A motor leaves the factory without its harness, and the cable window in its gland plate stands open. Something has to shut it against dust and splashes in store and transport. On the robot, the harness brings its own plate and this one is taken off.

Requirements, with x measured outward from the middle of the plate's long inner edge:
- Plate: painted and flat, 98 mm wide from x = 0 to 11, narrowing to 74 mm at x = 35.
- Window: 22 mm along x by 52 mm, centred at x = 16.
- Two countersunk screws, heads 11.2 mm across, at x = 14 and 35 mm to either side. They must stay free for a key.
- Nothing may stand out past the plate's edge.
- 4,000 a year.

The cover has no load and a short life, so a flat sheet bonded over the window is enough. It is 1 mm NBR, cut on a steel-rule die; rubber takes knocks in transport that would crack a brittle film.

The outline follows the plate, set in by 0.5 mm, so that small errors in placing it leave no edge to catch. Covering the whole plate gives the glue a broad land: the narrowest place, between window and screw hole, is still 3 mm wide. There is no opening over the window itself.

Two holes of 12 mm leave the screw heads free, with 0.4 mm round each. The plate can thus be unscrewed with the membrane still on it, and both come off together when the harness is fitted.

The part in CadQuery (millimetres):

```python
"""Gland membrane. It shuts the window of the loose motor. On the robot, the harness's own gland, with its seal and strain relief, takes the plate's place.

The origin lies on the axis of the motor's shaft: the middle of the plate's long inner edge is at x = -79, and outward is toward -x.
"""

import cadquery as cq

EDGE_R = 3
BOX_HALF, BOX_KNEE, BOX_END, BOX_END_HALF = 49, -90, -114, 37
GLAND_SCREWS = ((-93, 35), (-93, -35))
GLAND_INNER = -79
MEMBRANE_T, MEMBRANE_INSET = 1, 0.5
COUNTERSINK_D = 11.2  # ISO 10642 M5

gland_outline = (
    (GLAND_INNER, BOX_HALF),
    (BOX_KNEE, BOX_HALF),
    (BOX_END, BOX_END_HALF),
    (BOX_END, -BOX_END_HALF),
    (BOX_KNEE, -BOX_HALF),
    (GLAND_INNER, -BOX_HALF),
)

membrane = (
    cq.Workplane("XY")
    .polyline(gland_outline)
    .close()
    .offset2D(-MEMBRANE_INSET, "intersection")
    .extrude(MEMBRANE_T)
    .edges("|Z")
    .fillet(EDGE_R - MEMBRANE_INSET)
    .faces(">Z")
    .workplane(origin=(0, 0, 0))
    .pushPoints(GLAND_SCREWS)
    .hole(COUNTERSINK_D + 2 * 0.4)
)

result = membrane
```
